A vertical arm runs on two upright rails, on two of its faces that are at right angles. The blocks of the second rail must neither be forced nor hang loose, so this part fills the gap between them and the carriage wall.
- Gap: nominally 3 mm from the blocks' backs to the floor of the wall's pocket (2 mm to the wall's face), measured on each carriage once the arm's and housing's sizes are known.
- Blocks: two, 101 mm apart in height. Each bears with a steel back 42 mm wide and 48 mm high, and is held by four M5 screws on a 32 mm square, which pass through the gap.
- Both blocks must end up in one plane.
- The wall gets a pocket 1 mm deep that follows the part's outline with 0.2 mm clearance.
- Load: up to 3 kN per block, pressing or pulling.
- The part must stay put in the upright wall before the screws go in.
- Quantity: 200 a year.

One strip under both blocks keeps them in one plane, because both faces are ground across its whole length; two separate shims could differ. The strip is 48 x 160 mm. It overlaps the 42 mm wide blocks by 3 mm each side, and their 149 mm of combined height by 5.5 mm at each end.

It is laser-cut from S235 sheet of the next thickness up, then ground on both faces to the measured gap, nominally 3 mm. Grinding fits each carriage without special tooling.

Eight 5.5 mm holes pass the M5 screws. The corners have a 7 mm radius, so an ordinary end mill can cut the matching pocket. The pocket keeps the strip from sliding, and a film of grease holds it there until the screws are in. Pressure is low: four M5 screws clamp each block with about 7 kN apiece, as is usual for class 8.8. With the 3 kN load that makes 31 kN on 42 x 48 mm less the holes, 1,921 mm2, or about 16 MPa; S235 yields at 235 MPa. The ground faces stay bare.

CAD program (CadQuery, mm):

```python
"""Fitting spacer. It lies in a pocket of the carriage wall, and is ground to what the measured arm and carriage leave over the second rail's blocks.
y is the height above that wall's lower edge, and z = 0 is the face on the blocks."""

import cadquery as cq

CLEAR = {4: 4.5, 5: 5.5, 6: 6.6, 8: 9, 10: 11}
RAM = 110
RAIL_BED = 10
BLOCK_H = 28
BLOCK_BOLTS, BLOCK_LOW, BLOCK_PITCH = 32, 39, 101
SPACER_W = 48
SPACER_L = 160
SPACER_R = 7
BLOCK_TOP = RAM / 2 + RAIL_BED + BLOCK_H
FRONT_BLOCKS = [BLOCK_LOW + k * BLOCK_PITCH for k in range(3)]
SIDE_BLOCKS = FRONT_BLOCKS[1:]
BOX_W = 230
SIDE_T = 20
LAND = 1
SIDE_IN = BOX_W / 2 - SIDE_T
SPACER_T = SIDE_IN + LAND - BLOCK_TOP


def corners(width, height, x=0, y=0):
    """The four points of a rectangular hole pattern."""
    return [(x + i * width / 2, y + j * height / 2) for i, j in ((-1, -1), (1, -1), (1, 1), (-1, 1))]


SIDE_HOLES = [p for z in SIDE_BLOCKS for p in corners(BLOCK_BOLTS, BLOCK_BOLTS, 0, z)]
SPACER_Z = sum(SIDE_BLOCKS) / 2

spacer = (
    cq.Workplane("XY")
    .center(0, SPACER_Z)
    .rect(SPACER_W, SPACER_L)
    .extrude(SPACER_T)
    .edges("|Z")
    .fillet(SPACER_R)
)
holes = cq.Workplane("XY").pushPoints(SIDE_HOLES).circle(CLEAR[5] / 2).extrude(SPACER_T)

result = spacer.cut(holes)
```
